The operator's deck of a rock breaker hangs on its slewing table by this one piece.
- Datum: the centre of the bolt pattern on the table. The table has six M16 threads in two rows, 60 mm inboard and 60 mm outboard, at a pitch of 150 mm.
- The deck frame surrounds it on three sides: a rail 100 mm inboard, and bearers whose inner faces are 204.6 mm to either side. All have their undersides on the table's top.
- The deck weighs about 200 kg, with its centre taken 380 mm outboard. A 1,200 N operator may stand at the outer edge, 864 mm outboard.
- Bolts go in from above, through the deck.
- Outdoors and shaken; 40 a year.

The deck wants to tip outward about the foot's outer edge. Deck and operator together give 1,960 N × 0.28 m + 1,200 N × 0.76 m, about 1.5 kN·m. If the inboard row alone holds it, 160 mm from that edge, each of its three bolts pulls about 3 kN. That is little for an M16.

A flat plate is enough. I cut it from 12.7 mm S235, 200 × 409.2 mm, so it fills the space between the bearers and can be welded to the rail and to both of them. The bolts' pull acts 40 mm from the rail and bends the plate to about 33 MPa.

The frame moves as it is welded, so the six 17.5 mm holes are drilled afterwards, when the pattern can still be true to the table. The plate needs no ribs, which would get in the way of the socket spanner.

CAD program (OpenSCAD, mm):

```openscad
// Deck foot.

$fn = 96;

PLATE_13 = 12.7;
DECK_FOOT = [200, 2 * 230 - 50.8];
DECK_BOLTS = [120, 150];
CLEAR_16 = 17.5;
eps = 0.01;

DECK_BOLT_POINTS = [for (x = [-1, 1], y = [-1, 0, 1]) [x * DECK_BOLTS[0] / 2, y * DECK_BOLTS[1]]];

module clear_through(points, t, d) {
    for (p = points)
        translate([p[0], p[1], -eps])
            cylinder(d = d, h = t + 2 * eps);
}

difference() {
    translate([-DECK_FOOT[0] / 2, -DECK_FOOT[1] / 2, 0])
        cube([DECK_FOOT[0], DECK_FOOT[1], PLATE_13]);
    clear_through(DECK_BOLT_POINTS, PLATE_13, CLEAR_16);
}
```
